A compression spring snaps a switch over centre and would buckle without support. Design what carries it.

Your part pivots on a fixed 8 mm pin; take that as datum. A second 8 mm pin swings past. Its distance from the first is 57.8 mm at both ends of the stroke and 45.0 mm halfway, while the whole strut tilts 21.5 degrees each way.

The spring is 20 mm outside and 14.4 mm inside. It is 43.3 mm long at the ends of the stroke and pushes with 361 N halfway. One end rests on your part. The other rests on a loose washer, 13 mm bore and 2.5 mm thick, which bears on the moving pin and must slide along your part. Pivots are greased. We build 1,500 switches a year, with one strut in each.

A flat plate can pass through the spring and straddle both pins, so I laser cut it from 2.5 mm S235 with no bends, then tumble and zinc plate it.

The washer's bore sets the blade. At 12.6 x 2.5 mm its diagonal is 12.85 mm, which slides in 13 mm and keeps the spring straight. Subtracting half a pin, the washer and the spring from 57.8 mm puts the spring's seat 8 mm from the pivot. There the plate widens to 20 mm, the spring's own diameter.

The pivot hole is 8.2 mm. The moving pin runs in a slot 8.7 mm wide with 0.85 mm to spare beyond each end of its travel, so the slot never becomes the stop. About 2 mm of steel remains on each side of it. The spring's force doesn't pass through those strips: it goes from the seat to the pivot, where 361 N over 8 x 2.5 mm is 18 MPa.

The model, in CadQuery:

```python
"""Spring guide."""

from math import cos, radians, sin
import cadquery as cq

FRAME_T = 2.5
PLAY = 0.2
PIN_D = 8
SLOT_W = 8.7
HEEL_X = -94
AXIS = cq.Vector(HEEL_X, 0, 132)
SWING = 45
CRANK_R = 30
ANCHOR_DROP = 75
CRANK = AXIS - cq.Vector(sin(radians(SWING)), 0, cos(radians(SWING))) * CRANK_R
ANCHOR = AXIS - cq.Vector(0, 0, ANCHOR_DROP)
REACH = (CRANK - ANCHOR).Length
STROKE = REACH - ANCHOR_DROP + CRANK_R
GUIDE_SHOULDER = 8

w, end = 6.3, -REACH - 7

head = (
    cq.Workplane("XY")
    .box(20, FRAME_T, 9 + GUIDE_SHOULDER)
    .translate((0, 0, (9 - GUIDE_SHOULDER) / 2))
    .edges("|Y and >Z")
    .fillet(8)
)

# The stem runs up into the head
stem = (
    cq.Workplane("XY")
    .box(2 * w, FRAME_T, -end)
    .translate((0, 0, end / 2))
    .edges("|Y and <Z")
    .fillet(2)
)

# Pin hole and slot
openings = (
    cq.Workplane("XZ", origin=(0, FRAME_T / 2, 0))
    .circle((PIN_D + PLAY) / 2)
    .extrude(FRAME_T)
    .moveTo(0, STROKE / 2 - REACH)
    .slot2D(STROKE + 1 + SLOT_W, SLOT_W, 90)
    .extrude(FRAME_T)
)

result = head.union(stem).cut(openings)
```
